When a drone's load latch is unlocked, this spring throws its claw open through 70 degrees, with or without a load. It sits round a 6.4 mm boss on the claw's pin. Heights count down from the middle of the claw, which is 3 mm thick: its underside is at 1.5 mm and a shoulder on the boss at 7.16 mm. The claw has a 2 mm hole at 7.5 mm radius for one end. The other end bears on a fixed 3 mm post, whose centre is 9.9 mm from the pin. Seen from above, the claw opens clockwise; when it is shut, the post stands 23 degrees anticlockwise of the hole. A worker shuts the latch by hand, so the torque with the claw shut may be at most 40 N mm; fully open, at least 10 N mm must be left. It works outdoors in dry air. Fifty a year are needed.

Two torques, 70 degrees apart, set the rate: not over 40 N mm shut, and not under 10 open. I take 0.7 mm stainless wire on a mean diameter of 8.54 mm with 4.32 turns: 190,000 × 0.7⁴ / (64 × 8.54 × 4.32) = 19.3 N mm per radian. Wound by 105 degrees when shut it gives 35 N mm, and with 35 degrees left it gives 12. The bending stress is 32 × 35 / (π × 0.7³) = 1,040 MPa, which hard-drawn spring wire bears.

Fitted and wound, the coil is 7.3 mm inside, so it stays 0.45 mm clear of the boss all round. It is 4.2 mm high, in a space of 5.66 mm.

One end is a straight leg of 10 mm, long enough to pass the post. The other turns up into a hook that enters the claw's hole by 2.8 of its 3 mm, so it does not stand out on the far side. It is coiled right-handed.

The program draws the spring free, which is the shape to coil it to: 1,555 degrees or 4.32 turns, at a pitch of 0.8 mm. With the latch shut it is wound 105 degrees further, to 4.61 turns on a mean diameter of 8.54 × 4.32 / 4.61 = 8 mm. Coiled to that shape it would give no torque there, instead of 35 N mm, and the claw would not open. Winding also draws the hook in, from a radius of 7.65 mm to the 7.5 mm of the claw's hole.

CAD program (CadQuery, mm):

```python
"""Claw spring, drawn free: the shape to coil it to. With the latch shut it is wound 105 degrees further.

Origin: on the pin's axis, in the middle of the claw's thickness. Z points up, so the brief's heights are negative here.
"""

import math
import cadquery as cq


def polar(radius, angle):
    return cq.Vector(radius * math.cos(math.radians(angle)), radius * math.sin(math.radians(angle)), 0)


WIRE_D, COIL_R, COIL_PITCH, COIL_SWEEP, COIL_Z = 0.7, 4.27, 0.8, 1555, -3.2  # wound, the coil has a radius of 4 and sweeps 1660 degrees
SPRING_LEG = 10
HOOK_R = 7.65  # winding draws it in to the 7.5 of the claw's hole
HOOK_BEND = 1.5
HOOK_L = 3
COIL_FOOT = COIL_Z - COIL_PITCH * COIL_SWEEP / 360
HOOK_LEAD = math.degrees(math.acos(COIL_R / HOOK_R))
HOOK_LEG = math.sqrt(HOOK_R**2 - COIL_R**2) - HOOK_BEND


def coil_start(hook, hand):
    return hook - hand * (HOOK_LEAD + COIL_SWEEP)


hand = 1

start = coil_start(0, hand)
helix = cq.Wire.makeHelix(COIL_PITCH, COIL_Z - COIL_FOOT, COIL_R, center=cq.Vector(0, 0, COIL_FOOT), lefthand=hand < 0)
coil = helix.rotate(cq.Vector(0, 0, 0), cq.Vector(0, 0, 1), start).Edges()[0]
coil_in, coil_out = coil.startPoint(), coil.endPoint()

tail_dir = polar(1, start + hand * 90)
tail_end = coil_in - tail_dir * SPRING_LEG
tail = cq.Edge.makeLine(tail_end, coil_in)

leg_dir = polar(1, hand * (90 - HOOK_LEAD))
leg_end = coil_out + leg_dir * HOOK_LEG
leg = cq.Edge.makeLine(coil_out, leg_end)

bend_end = cq.Vector(HOOK_R, 0, leg_end.z + HOOK_BEND)
bend = cq.Edge.makeTangentArc(leg_end, leg_dir, bend_end)
hook = cq.Edge.makeLine(bend_end, bend_end + bend.tangentAt(1) * HOOK_L)

wire = cq.Wire.assembleEdges([tail, coil, leg, bend, hook])

result = (
    cq.Workplane(cq.Plane(origin=tail_end, normal=tail_dir))
    .circle(WIRE_D / 2)
    .sweep(wire, transition="transformed")
)
```
